One side of a factory arm's shoulder is open for wiring and needs a removable cover that keeps out coolant mist and takes knocks; 1,500 are needed a year. Taking the shoulder axis as datum, the casting behind it offers a flat seat 90 mm from the arm's mid-plane, with a 0.8 mm gasket and five M4 threads: three at 66.5 mm radius, at 45°, 90° and 135° from the front, and two 84 mm below the axis, 41 mm behind and 61 mm ahead of it. The casting's outline, which the cover continues, is a half round of about 74 mm radius above the axis and narrows to between 48 mm behind and 69 mm ahead at a ledge 98 mm below; cables come up through that ledge and stand 6.5 mm proud of the seat.

The cables need 6.5 mm of height over a curved outline, so this is a shallow bowl rather than a flat plate. At 1,500 a year I cast it in A356 in a permanent mould, rim downward over a steel punch. It has no undercut, so it needs no sand core.

The outside stands 17.2 mm above the gasket. With a nominal wall of 3.5 mm, the inside clears the cables by about 5 mm low down, where they come in. The lower side is left open, because the cables enter there. Its edge stops 2 mm above the ledge, which leaves room for a strip of foam.

Five bosses start 14 mm wide at the rim and widen toward the crown, so that the punch draws out. Each has a 4.5 mm hole and an 8.5 mm counterbore, so the screw clamps 4.2 mm of metal close to the gasket instead of pulling on the thin crown. The rim is faced to seal, and the outside is painted.

The part in CadQuery (millimetres):

```python
"""Turret cover. The origin is on the floor, in the arm's mid-plane; the shoulder axis, J2, runs along y at z = 417.
x looks to the front, and the cover's crown looks along +y."""

import math
import cadquery as cq

SHOULDER_Z = 417
COVER_WALL = 3
GASKET = 0.8
FOAM_GAP = 2
CLEAR = {3: 3.4, 4: 4.5, 5: 5.5, 6: 6.6, 10: 11}
SINK = {3: 6, 4: 8.5, 5: 9.5, 6: 11}
TURRET_Z = 219
TURRET_HALF = 108
TURRET_BEVEL = 17
CHEEK_SEAT = 90
CHEEK_LEDGE = 319
TURRET_ROWS = [(TURRET_Z, 83, 83, 55, 55, 62, 83, 9), (241, 87, 86.5, 58, 55.5, 69, 89, 8.5), (263, 87, 86.5, 61, 57, 76, 93.5, 7.5),
               (285, 86, 72, 64, 54.5, 83, 98, 6), (307, 85, 53, 67, 48.5, 89, 102, 4), (329, 80, 49, 70, 47.5, 94, 105.5, 2),
               (351, 73.5, 54.5, 71, 53, 97, 107.5, 0.8), (373, 73.5, 64.5, 71.5, 62, 98, TURRET_HALF, 0.4),
               (395, 77, 74, 73, 70.5, 98, TURRET_HALF, 0.4), (SHOULDER_Z, 78, 78, 73.5, 73.5, 98, TURRET_HALF, 0.4)]


def polar(r, degrees, about=(0, 0)):
    return about[0] + r * math.cos(math.radians(degrees)), about[1] + r * math.sin(math.radians(degrees))


def bowed(points, z, blend=4):
    """The wire of arcs that bow out by a rise from each corner (x, y, rise) to the next; the corners are blended."""
    arcs = []
    for (x, y, rise), after in zip(points, points[1:] + points[:1]):
        a, b = cq.Vector(x, y, z), cq.Vector(after[0], after[1], z)
        middle = (a + b) * 0.5 + (b - a).normalized().cross(cq.Vector(0, 0, 1)) * rise
        arc = cq.Edge.makeThreePointArc(a, middle, b)
        trim = blend / arc.Length()
        arcs.append(cq.Edge.makeThreePointArc(arc.positionAt(trim), arc.positionAt(0.5), arc.positionAt(1 - trim)))
    edges = []
    for a, b in zip(arcs, arcs[1:] + arcs[:1]):
        start, end = a.positionAt(1), b.positionAt(0)
        reach = blend * 2 / 3
        edges += [a, cq.Edge.makeBezier([start, start + a.tangentAt(1) * reach, end - b.tangentAt(0) * reach, end])]
    return cq.Wire.assembleEdges(edges)


J2 = (0, SHOULDER_Z)
CHEEK_COVER_SPOTS = (*(polar(66.5, a, J2) for a in (45, 90, 135)), (-41, 333), (61, 333))


def turret_section(row, inset):
    z, front, back, nose, tail, corner, side, crown = row
    front, back, nose, tail, corner, side = (size - inset for size in (front, back, nose, tail, corner + inset / 2, side))
    bevel, edge = TURRET_BEVEL - 0.7 * inset, side - crown
    return bowed([(nose, -corner, front - nose), (nose, corner, 0.7), (nose - bevel, edge, crown), (bevel - tail, edge, 0.7),
                  (-tail, corner, back - tail), (-tail, -corner, 0.7), (bevel - tail, -edge, crown), (nose - bevel, -edge, 0.7)], z)


def turret_form(inset=0):
    """A bowl that grows from the round of the base into a barrel about J2."""
    sections = [turret_section(row, inset) for row in TURRET_ROWS]
    bowl = cq.Solid.makeLoft(sections)
    rear = cq.Solid.makeBox(200, 400, 20, cq.Vector(-200, -200, SHOULDER_Z - 10))
    front_half = cq.Face.makeFromWires(sections[-1]).cut(rear).Faces()[0]
    barrel = cq.Solid.revolve(front_half, 180, cq.Vector(0, 0, SHOULDER_Z), cq.Vector(0, -1, SHOULDER_Z))
    return cq.Workplane(obj=bowl).union(cq.Workplane(obj=barrel))


def crown_side(y, hinge, draft):
    """The space beyond y and above a floor that rises toward the crown by the draft; hinge is a point (y, z) of the floor."""
    def floor(at):
        return hinge[1] + (at - hinge[0]) * math.tan(math.radians(draft))

    return (cq.Workplane("YZ")
            .polyline([(y, floor(y)), (200, floor(200)), (200, 600), (y, 600)]).close()
            .extrude(500, both=True))


def turret_cover_skin():
    return turret_form().intersect(
        crown_side(CHEEK_SEAT + GASKET, ((CHEEK_SEAT + TURRET_HALF) / 2, CHEEK_LEDGE + FOAM_GAP), 1.5))


def cover_bosses(level, places, d, height):
    """Bosses that widen toward the cover's crown, for draft."""
    return [cq.Solid.makeCone(d / 2, d / 2 + 0.04 * height, height, cq.Vector(x, level, z), cq.Vector(0, 1, 0)) for x, z in places]


def turret_cover_room():
    # open below, where the harness comes up
    room = turret_form(COVER_WALL + 0.5).intersect(
        crown_side(CHEEK_SEAT + GASKET - 1, (CHEEK_SEAT, CHEEK_LEDGE - 4), 3))
    for boss in cover_bosses(CHEEK_SEAT - 2, CHEEK_COVER_SPOTS, 14, 22):
        room = room.cut(cq.Workplane(obj=boss))
    return room


def make_turret_cover():
    sink_height = 13
    return (turret_cover_skin()
            .cut(turret_cover_room())
            .copyWorkplane(cq.Workplane("ZX", origin=(0, CHEEK_SEAT + 5 + sink_height, 0)))
            .pushPoints([(z, x) for x, z in CHEEK_COVER_SPOTS])
            .cboreHole(CLEAR[4], SINK[4], sink_height, depth=sink_height + 5.3))


result = make_turret_cover()
```
